- Carries the cutting disc of a robotic mower on its motor shaft, which points down.
- Heights are measured downward from the shaft's shoulder.
- Shaft: 10 mm above the shoulder; below it an 8 mm stub, 10.5 mm long, with one flat 3 mm from the axis and an M4 thread in its end. An M4 screw with a 12 x 1.6 mm washer is to hold the part.
- Disc: nylon, 3 mm thick at the middle, upper face at 9, with a 16 mm centre hole. Three M4 x 10 screws come up through it on a 30 mm circle.
- A seal carrier, 23 mm across, ends 1.5 mm above the shoulder.
- 2,900 rpm; 0.24 N m running, 0.34 N m when braking. A lost blade leaves 24 N out of balance.
- Wet grass; 20,000 a year.

The disc must run true and stay tight, and the torque is small. An aluminium die casting does this: A380 gives flange, neck and screw bosses in one shot. The holes are then drilled and tapped, and the bore broached to the flatted shaft.

The part is 11 mm long on a 10.5 mm stub. It overhangs the shaft's end by 0.5 mm, so the washer presses on the hub and clamps it against the shoulder; if the two were level, the screw could tighten on the shaft alone.

A flange 42 mm across and 3.5 mm thick backs the disc at 9. Below it a spigot, 15.4 to 15.8 mm across, centres the disc's 16 mm hole. Three bosses raise the flange to 7 mm at the screws. That gives ten turns of M4 thread, and the 10 mm screws, less 3 mm of disc, just fill it. The neck ends at the shoulder and stays clear of the seal carrier.

CAD program (CadQuery, mm):

```python
"""Disc hub. z points up from the ground; the shaft's shoulder is at z = 61, so a height in the brief is 61 - z."""

import math
import cadquery as cq


def polar(r, degrees, centre=(0, 0)):
    return centre[0] + r * math.cos(math.radians(degrees)), centre[1] + r * math.sin(math.radians(degrees))


HUB_Z = 52
SHAFT_END = 50.5
HUB_BORE, HUB_SCREWS = (8, 3), [polar(15, 60 + 120 * k) for k in range(3)]
CUP_Z = 69


def lean(degrees):
    return math.tan(math.radians(degrees))


def rim(r):
    """Picks the circular edges of radius r."""
    return lambda e: e.geomType() == "CIRCLE" and abs(e.radius() - r) < 1e-3


HUB_END, HUB_TOP, HUB_PAD = SHAFT_END - 0.5, CUP_Z - 8, HUB_Z + 7  # the hub overhangs the shaft's end, so that its screw clamps it to the shoulder


def hub_casting():
    body = (
        cq.Workplane("XZ")
        .polyline([
            (0, HUB_END), (7.7, HUB_END), (7.9, HUB_Z), (21, HUB_Z),
            (20.9, HUB_Z + 3.5), (7.6, HUB_Z + 3.5), (7.2, HUB_TOP), (0, HUB_TOP),
        ])
        .close()
        .revolve(360, (0, 0, 0), (0, 1, 0))
    )
    body = body.edges().filter(rim(20.9)).fillet(0.8)
    body = body.edges().filter(rim(7.6)).fillet(1)
    body = body.faces("<Z or >Z").edges().fillet(0.5)

    height = HUB_PAD - (HUB_Z + 3)
    pads = (
        cq.Workplane("XY", origin=(0, 0, HUB_Z + 3))
        .pushPoints(HUB_SCREWS)
        .circle(8.6 / 2 + lean(3) * height)
        .extrude(height, taper=3)
    )
    return body.union(pads)


d, to_flat = HUB_BORE
half_flat = math.sqrt((d / 2) ** 2 - to_flat**2)
bore = (
    cq.Workplane("XY", origin=(0, 0, HUB_END - 1))
    .moveTo(to_flat, half_flat)
    .threePointArc((-d / 2, 0), (to_flat, -half_flat))
    .close()
    .extrude(HUB_TOP - HUB_END + 2)
)
screws = (
    cq.Workplane("XY", origin=(0, 0, HUB_Z - 1))
    .pushPoints(HUB_SCREWS)
    .circle(4 / 2)
    .extrude(HUB_PAD - HUB_Z + 2)
)

result = hub_casting().cut(bore).cut(screws)
```
